This is the foot of a small hand-moved arm that is screwed to a lab bench. It holds the arm's first servo and its electronics. Datum: the table, and the servo's vertical output axis.
- Servo case 20 × 34 × 23 mm, output up, 9.5 mm from the front end; its 3 mm horn must end 36 mm above the table. M2 tapping screws enter its underside on a 16 × 30 mm rectangle.
- Two bus sockets open downward, 8 mm behind the axis and 7.7 mm to each side. Their plugs are 9.5 × 3.8 mm.
- A circuit board stands on four spacers with 6 mm M3 studs, 49 × 43 mm apart, centred 107.5 mm behind the axis and 10.75 mm to the right, seen from behind. One lead runs from it to the servo and must not be pinched. A second runs from the servo's left socket up to the turning arm, and is tied to the plate 8 mm behind the axis and 29.5 mm to the left, so that its plug takes no pull.
- The arm puts 1.7 N·m of tilt on the horn.
- Bench space 250 × 100 mm; fixed by four screws of the user's.
- 100 a year, with no money for moulds.

The servo is 26 mm high with its horn, so a 10 mm plate brings the horn to 36 mm. I print the piece in PLA, flat on the bed, where only the pockets underneath need support.

The servo stands in a socket 22.5 mm high with 0.2 mm of room a side. Tilt is what loads it, so two 3 mm gussets run to each long edge of the plate and a 5 mm one lies at each end, blended into the walls. Between the side gussets the wall is left open for 17.5 mm, which shows the sockets.

The servo's plugs and screws are reached from below. The lead drops through a slot and runs in a channel 9 mm wide and 7 mm deep. The second lead comes up through its own opening on the left, where a ring channel in the plate takes its cable tie. The case screws sit in counterbores 7 mm deep, with 3 mm left under their heads, and the M3 nuts lie in hexagonal pockets of the same depth, so nothing touches the bench. The plate is 204 × 80 mm, with 5 mm bench holes at 190 × 66 mm.

CAD program (CadQuery, mm):

```python
"""Base. Seen from behind, +x points to the front and +y to the left."""

import math

import cadquery as cq

SERVO_W = 20
SERVO_L = 34
SERVO_NOSE = 9.5  # output axis to the near end
SERVO_MID = SERVO_L / 2 - SERVO_NOSE  # output axis to the middle of the case
CASE_PITCH = (16, 30)
CASE_HOLES = [(i * CASE_PITCH[0] / 2, j * CASE_PITCH[1] / 2 - SERVO_MID) for j in (-1, 1) for i in (-1, 1)]
EH_PITCH = 2.5
EH_W = 3.8
EH_L = 4 * EH_PITCH
SOCKET_X = (SERVO_W - EH_W) / 2 - 0.4
SOCKET_Y = 8
PLUG_ROOM = EH_L + 1
CLEAR_D, KEY_D = 2.4, 5  # M2 clearance hole; way for the driver
FLANGE_T = 3
SEAT_GAP = 0.2
LEAD_IN = 0.5
PLATE_X, PLATE_W, PLATE_T, PLATE_R = (-175, 29), 80, 10, 5
TABLE_HOLE_D, TABLE_HOLE_IN = 5, 7
GRID_X, GRID_PITCH, GRID_D = -119.75, (24.5, 21.5), 3.4
SLOT_X, SLOT_SIZE = -62, (9, 20)
CHANNEL_W, CHANNEL_H = 9, PLATE_T - FLANGE_T
PEDESTAL_X, PEDESTAL_W, PEDESTAL_H = (-27.5, 15), 27, 22.5
GUSSET_T, GUSSET_X, END_GUSSET_T, TAIL_GUSSET_X, GUSSET_BLEND = 3, (-15.5, 5), 5, -42, 1.5
HUB_AT = (GRID_X + GRID_PITCH[0] / 2, -GRID_PITCH[1] / 2)
HUB_HOLES = [(i * GRID_PITCH[0], j * GRID_PITCH[1]) for i in (-1, 1) for j in (-1, 1)]
SPACER_FLOOR = 3
NUT_AF = 5.5
LOOP_TIE_D = 6
TIE_WAY, TIE_SUNK = (3.2, 1.6), 1  # ring channel of an anchor: wide, high; its centre under the face
UP = (0, 0, 1)
BACK = (0, 1, 0)
# Where cable ties hold the leads; only "base" is on this piece
ANCHORS = {"base": ((-SOCKET_Y, 29.5, PLATE_T), UP, BACK)}
ANCHOR = {body: cq.Plane(cq.Vector(spot) - cq.Vector(face) * TIE_SUNK, face, way) for body, (spot, face, way) in ANCHORS.items()}


def block(x, y, z):
    """A box between two values on each axis."""
    return (cq.Workplane("XY")
            .box(x[1] - x[0], y[1] - y[0], z[1] - z[0], centered=False)
            .translate((x[0], y[0], z[0])))


def rounded_block(at, size, radius, height):
    """A box with rounded upright edges; "at" is the middle of its underside."""
    return cq.Workplane("XY", origin=at).rect(*size).extrude(height).edges("|Z").fillet(radius)


def tie_channel(body):
    """The ring that leads a cable tie under the face of that body's anchor."""
    return (cq.Workplane(ANCHOR[body])
            .circle(LOOP_TIE_D / 2 + TIE_WAY[1])
            .circle(LOOP_TIE_D / 2)
            .extrude(TIE_WAY[0] / 2, both=True))


top = PLATE_T + PEDESTAL_H
middle, length = sum(PLATE_X) / 2, PLATE_X[1] - PLATE_X[0]
base = (rounded_block((middle, 0, 0), (length, PLATE_W), PLATE_R, PLATE_T)
        .faces("<Z or >Z").edges().chamfer(LEAD_IN))

# Pedestal, with two gussets to each long edge and one at each end, blended into its walls
toe, crest, ends = PLATE_W / 2 - 1, PEDESTAL_W / 2, (TAIL_GUSSET_X, PLATE_X[1] - 1)


def in_gusset_corner(edge):
    c = edge.Center()
    beside = abs(abs(c.y) - crest) < 0.01 and any(abs(c.x - x) < GUSSET_T for x in GUSSET_X)
    at_end = abs(c.y) < END_GUSSET_T and ends[0] + 1 < c.x < ends[1] - 1
    return beside or at_end


pedestal = rounded_block((sum(PEDESTAL_X) / 2, 0, PLATE_T), (PEDESTAL_X[1] - PEDESTAL_X[0], PEDESTAL_W), 2, PEDESTAL_H)
for x in GUSSET_X:
    pedestal = pedestal.union(block((x - GUSSET_T / 2, x + GUSSET_T / 2), (-toe, toe), (PLATE_T, top)))
pedestal = (
    pedestal.union(block(ends, (-END_GUSSET_T / 2, END_GUSSET_T / 2), (PLATE_T, top)))
    .edges("|Z").filter(in_gusset_corner).fillet(GUSSET_BLEND)
    .intersect(cq.Workplane("YZ")
               .polyline([(-toe, PLATE_T), (toe, PLATE_T), (crest, top), (-crest, top)]).close()
               .extrude(PLATE_W, both=True))
    .intersect(cq.Workplane("XZ")
               .polyline([(ends[0], PLATE_T), (ends[1], PLATE_T), (PEDESTAL_X[1], top), (PEDESTAL_X[0], top)]).close()
               .extrude(PLATE_W, both=True))
)
base = base.union(pedestal)

# Seat of the J1 servo, with a lead-in and a window on each side
seat = (SERVO_L + 2 * SEAT_GAP, SERVO_W + 2 * SEAT_GAP)
base = (
    base.cut(rounded_block((-SERVO_MID, 0, PLATE_T), seat, 1, PEDESTAL_H))
    .faces(">Z")
    .edges(cq.selectors.BoxSelector((-SERVO_MID - seat[0] / 2 - 0.1, -seat[1] / 2 - 0.1, top - 0.1),
                                    (-SERVO_MID + seat[0] / 2 + 0.1, seat[1] / 2 + 0.1, top + 0.1)))
    .chamfer(LEAD_IN)
    .cut(block((GUSSET_X[0] + GUSSET_T / 2, GUSSET_X[1] - GUSSET_T / 2), (-toe, toe), (PLATE_T, top)))
)

# Holes for the table, the grid for boards, and the cable slot
case_holes = [(y, x) for x, y in CASE_HOLES]
base = (
    base.copyWorkplane(cq.Workplane("XY", origin=(middle, 0, PLATE_T)))
    .rarray(length - 2 * TABLE_HOLE_IN, PLATE_W - 2 * TABLE_HOLE_IN, 2, 2)
    .cskHole(TABLE_HOLE_D, TABLE_HOLE_D + 2 * LEAD_IN, 90)
    .cut(cq.Workplane("XY", origin=(GRID_X, 0, 0)).rarray(*GRID_PITCH, 4, 4).circle(GRID_D / 2).extrude(PLATE_T))
    .cut(rounded_block((SLOT_X, 0, 0), SLOT_SIZE, 1, PLATE_T))
    .cut(cq.Workplane("XY").pushPoints(case_holes).circle(CLEAR_D / 2).extrude(PLATE_T))
)
# Ways for the two plugs of the servo; the left lead (+y) comes up again beside the pedestal
base = (
    base.cut(rounded_block((-SOCKET_Y, 1.5 - SOCKET_X, 0), (PLUG_ROOM, EH_W + 4.4), 1, PLATE_T))
    .cut(rounded_block((-SOCKET_Y, SOCKET_X + 6.5, 0), (PLUG_ROOM, EH_W + 14), 1, PLATE_T))
)

# Cable channel, counterbores and nut pockets in the underside
base = (
    base.cut(block((SLOT_X, -SOCKET_Y), (-CHANNEL_W / 2, CHANNEL_W / 2), (0, CHANNEL_H))
             .union(rounded_block((-SOCKET_Y - 2.5, -3.1, 0), (PLUG_ROOM + 5, CHANNEL_W + 6.2), 1, CHANNEL_H)))
    .cut(cq.Workplane("XY").pushPoints(case_holes).circle(KEY_D / 2).extrude(CHANNEL_H))
    .cut(cq.Workplane("XY")
         .pushPoints([(HUB_AT[0] + x, HUB_AT[1] + y) for x, y in HUB_HOLES])
         .polygon(6, (NUT_AF + 2 * SEAT_GAP) / math.cos(math.pi / 6))
         .extrude(PLATE_T - SPACER_FLOOR))
    .cut(tie_channel("base"))
)

result = base
```
